Both ends of a door stay need a bearing, and one part should serve for both: 400 a year.

At the door end it is the pivot. Counting up from the door's rail, an aluminium tube with walls of 2 and a 5.5 hole for the screw, it passes a 1.6 washer, the stainless link, 6.35 thick with an 8 mm eye, and a stack of disc springs, 8.2 bore and 16 outside. The stack must end up squeezed to 2.4 high, where it presses with 330 N and its friction holds the door open. At the other end the part stands on the link and slides in a slot 8.5 wide in a stainless track, 6.35 thick, whose underside is 1.6 above the link; it must not drop out. An M5 screw runs through it at each end. The link pulls with up to 470 N. Nobody will oil it.

Phosphor bronze slides dry on stainless without seizing, which stainless on stainless might. The bush is turned, drilled and parted from bar in one chucking.

The shank is 7.9 across, for the 8 mm eye and the 8.5 slot. Its length settles the friction: 1.6 + 6.35 + 2.4 = 10.35. The M5 screw is tightened to 2.5 Nm and no more, and the shank seats on the rail: that is about 2.5 kN on a foot 7.3 across over a 5.5 hole, or 140 MPa. The usual 5.5 Nm would make it 300, and the rail's aluminium yields at about 200. The springs are then left at 2.4 without any adjusting, but for the thickness of link and washer: 0.2 more or less there makes the 330 N about 395 or 260. The head is 16 across, like the springs, and 4 thick.

In the track only 7.95 of the shank is used, so the head floats 2.4 above it, and being wider than the slot it keeps the link in place. There 470 N on 7.9 x 6.35 is 9.4 MPa. The bore is 5.3, which leaves a wall of 1.3. A small taper at the foot helps it into eye and slot.

CAD program (build123d, mm):

```python
"""Stay bush. One is the link's pivot on the door; the other runs in the track."""

from build123d import *

STAY_W = 16
STAY_T = 6.35
STAY_PIN = 8
STAY_WASHER = 1.6
DISC_STACK = (16, 8.2, 2.4)  # at the pivot, the bush's head squeezes three disc springs from 3.15 to this height: their 330 N hold the open door
BUSH_SHANK, BUSH_HEAD = STAY_WASHER + STAY_T + DISC_STACK[2], 4
STAY_BUSH, STAY_BUSH_BORE = [(STAY_PIN - 0.7, 0), (STAY_PIN - 0.1, 0.3), (STAY_PIN - 0.1, BUSH_SHANK), (STAY_W, BUSH_SHANK), (STAY_W, BUSH_SHANK + BUSH_HEAD)], 5.3
profile = [(STAY_BUSH_BORE, 0), *STAY_BUSH, (STAY_BUSH_BORE, BUSH_SHANK + BUSH_HEAD)]

with BuildPart() as part:
    with BuildSketch(Plane.XZ):
        Polygon(*[(d / 2, z) for d, z in profile], align=None)
    revolve(axis=Axis.Z)

result = part.part
```
